The brand wants its type label on the drive unit of its robot mower, readable when the unit is out for service. It needs at least 25 x 85 mm for text and code.

It goes on a flat, smooth ABS face. Measured from the unit's middle and foot, a spring post ends at 52.1 mm and the face ends at 89.5 mm across. Lengthways, round ejector marks sunk 0.15 mm into the face leave 13 to 115 mm clear, except for one beside the post, which reaches out to 57 mm across at a height of 54 to 62. An inspection sticker of 11.5 mm will later be stuck on top of it.

Expect damp, grass juice and wiping with a wet cloth. 25,000 a year.

Between the post and the edge the field is 37.4 x 102 mm. I use 31 x 98 mm, which leaves 2 mm to the ejector marks at each end when it is centred. Across the face there are 6.4 mm to share, enough for placing by hand. The label's edge may then bridge part of the mark beside the post. That mark is no deeper than the film is thick, and the 25 mm of text can stay clear of it.

Paper would soften in the wet, so the label is self-adhesive polyester film, 0.15 mm thick. It is die-cut from the roll. The corners have a 2 mm radius, because a sharp corner is the first place to peel when the unit is wiped. The size leaves room for the sticker beside the 25 x 85 mm of text, at one end.

The part in CadQuery (millimetres):

```python
"""Label. Its origin is the middle of its glued side, not the unit's middle and foot; x runs across the unit, y up, z out of the face."""

import cadquery as cq

LABEL = (31, 98, 2)
FILM = 0.15

wide, high, radius = LABEL

result = cq.Workplane("XY").rect(wide, high).extrude(FILM).edges("|Z").fillet(radius)
```
